A finger button in the wall of a press tool frees a lock lever inside. Depths run inward from its outer face at rest, which lies 0.9 mm below the tool's surface.

- Hole: 9.8 mm in diameter down to 6.5 mm, then 4.2 mm through to a round bore of 52 mm, whose axis is at 34 mm.
- Return spring: 6.6 mm outside and 5.8 mm inside, standing on the 6.5 mm floor. Its 0.4 mm wire, with 3 working coils and closed ends, is solid at 2.4 mm.
- Lever: rests at 10.2 mm or deeper and must be pushed to 11.8 mm. The push must not end before that.
- Retaining clip: DIN 6799, size 3.2, 7 mm outside and 0.6 mm thick, fitted from the bore and resting on it.
- Finger force up to 13 N. Oil, dust and bare hands.
- 1,500 a year.

Thirteen newtons is nothing for a 4 mm stem, so rust and easy turning decide the material: 303 stainless, turned from bar in one setting and tumbled.

The cap is 9.6 mm wide and 1.5 mm thick, which gives 0.1 mm all round in its hole. The stem ends at 9.8 mm, 0.4 mm short of the lever at rest, so the lever is never held half open. A push of 2 mm takes it to the required 11.8 mm.

A 5.5 mm collar inside the spring ends at 4.2 mm. It meets the floor after 2.3 mm, so 0.3 mm is in hand when the lever is home. Even then the spring has 6.5 − 1.5 − 2.3 = 2.7 mm, more than its solid 2.4 mm, and is never crushed.

The clip's flat face touches the curved bore at its own edges, 34 − √(26² − 3.5²) = 8.24 mm deep. The 3.2 mm groove is placed for that, not for the bore's crown at 8 mm.

The part in FreeCAD (millimetres):

```python
"""Button."""

import FreeCAD as App
import Part
from FreeCAD import Vector
from math import sqrt

BORE_D = 52
BUTTON_FACE = 34
BUTTON_HOLE_D = 9.8
BUTTON_PLAY = 0.2
BUTTON_EDGE = 0.2
BUTTON_FLOOR = 27.5
BUTTON_CAP_T, BUTTON_STOP_D, BUTTON_STEM_D, BUTTON_L, BUTTON_TRAVEL = 1.5, 5.5, 4, 9.8, 2
OVERTRAVEL = 0.3  # left at the button's collar when the lever is home
CLIP_GROOVE_D = 3.2
CLIP_GROOVE_W = 0.65
CLIP_D = 7
CLIP_T = 0.6
BUTTON_STOP_L = BUTTON_FACE - BUTTON_FLOOR - BUTTON_TRAVEL - OVERTRAVEL
CLIP_AT = round(BUTTON_FACE - sqrt(BORE_D**2 - CLIP_D**2) / 2, 2)  # the clip rests on the tool's bore


def half_section(*corners):
    """The face of a turned piece, from (diameter, z) corners."""
    points = [Vector(d / 2, 0, z) for d, z in corners]
    return Part.Face(Part.makePolygon(points + points[:1]))


cap = BUTTON_HOLE_D - BUTTON_PLAY
button = half_section(
    (0, 0), (cap - 2 * BUTTON_EDGE, 0), (cap, BUTTON_EDGE), (cap, BUTTON_CAP_T),
    (BUTTON_STOP_D, BUTTON_CAP_T), (BUTTON_STOP_D, BUTTON_STOP_L), (BUTTON_STEM_D, BUTTON_STOP_L),
    (BUTTON_STEM_D, CLIP_AT - CLIP_GROOVE_W + CLIP_T), (CLIP_GROOVE_D, CLIP_AT - CLIP_GROOVE_W + CLIP_T), (CLIP_GROOVE_D, CLIP_AT + CLIP_T),
    (BUTTON_STEM_D, CLIP_AT + CLIP_T), (BUTTON_STEM_D, BUTTON_L - BUTTON_EDGE), (BUTTON_STEM_D - 2 * BUTTON_EDGE, BUTTON_L),
    (0, BUTTON_L)).revolve(Vector(0, 0, 0), Vector(0, 0, 1), 360)

result = button
Part.show(result)
```
